Three pins under a surveying instrument centre it in a levelling base and let a turning ring pull it down. We need 6,000 a year. All heights run down from the instrument's underside.

- Above the underside, the instrument offers an 11 mm bored seat, 1.2 mm deep. An M5 x 0.5 thread continues to 6 mm above the underside.
- The levelling base has 11.1 mm holes, about 6 mm deep. ISO 12858-3 sets the pin at 11 mm across; it projects 13 mm.
- The ring is 2 mm thick. Its underside is at 8.4 mm when open and must rise to 8.1 mm when locked. Its slot is 7 mm wide.
- A spring loads the ring with 115 N, shared by the three pins.
- The pins are handled outdoors and must be replaceable with simple tools.

Each pin takes about 38 N from the ring, so fit matters more than strength. At the 4.2 mm thread relief the stress is under 3 MPa. Stainless 303 turned from bar gives the round fit and stands wet handling.

The body is 10.98 mm across, 0.02 mm under its seat in the instrument. That seat centres the pin, while the M5 thread only holds it. A taper to 9 mm leads the tip into the levelling base.

The ring enters a 6.5 mm groove, 2.9 mm high. Below the groove is a cone of 25° to the horizontal. It begins 0.4 mm under the open ring, so the ring meets the slope, climbs 0.3 mm and comes to rest on the shoulder at 8.1 mm. A 2.5 mm cross hole takes a tommy bar for fitting and removal.

The model, in CadQuery:

```python
"""Centring pin, upright as in use: z counts upward, and the instrument's underside lies at z = 55 (DISH_Z)."""

import math
import cadquery as cq


def lean(length, degrees=1.0):
    """What a draft adds over a length."""
    return length * math.tan(math.radians(degrees))


DISH_Z = 55
PIN_D = 11
RING_Z = 46.9
BASE_FLOOR = 61
PIN_SEAT, PIN_CONE = DISH_Z + 1.2, (0.7, 25)  # each pin stands in a bored seat of the instrument; height and slope of its cone, which begins 0.4 under the open ring
PIN_GROOVE = 6.5

r = (PIN_D - 0.02) / 2
chamfer = 0.3

# the lock ring rides up the cone under the groove
half_section = [
    (0, 42),
    (9 / 2, 42),
    (r, 45),
    (r, RING_Z - PIN_CONE[0]),
    (r - PIN_CONE[0] / lean(1, PIN_CONE[1]), RING_Z),
    (PIN_GROOVE / 2, RING_Z),
    (PIN_GROOVE / 2, 49.8),
    (r, 49.8),
    (r, PIN_SEAT - chamfer),
    (r - chamfer, PIN_SEAT),
    (4.2 / 2, PIN_SEAT),
    (4.2 / 2, PIN_SEAT + 1),
    (5 / 2, PIN_SEAT + 1),
    (5 / 2, BASE_FLOOR - chamfer),
    (5 / 2 - chamfer, BASE_FLOOR),
    (0, BASE_FLOOR),
]

part = cq.Workplane("XZ").polyline(half_section).close().revolve(360, (0, 0, 0), (0, 1, 0))

# hole for a tommy bar
tommy_hole = cq.Workplane("YZ", origin=(0, 0, 52.4)).circle(2.5 / 2).extrude(PIN_D, both=True)

result = part.cut(tommy_hole)
```
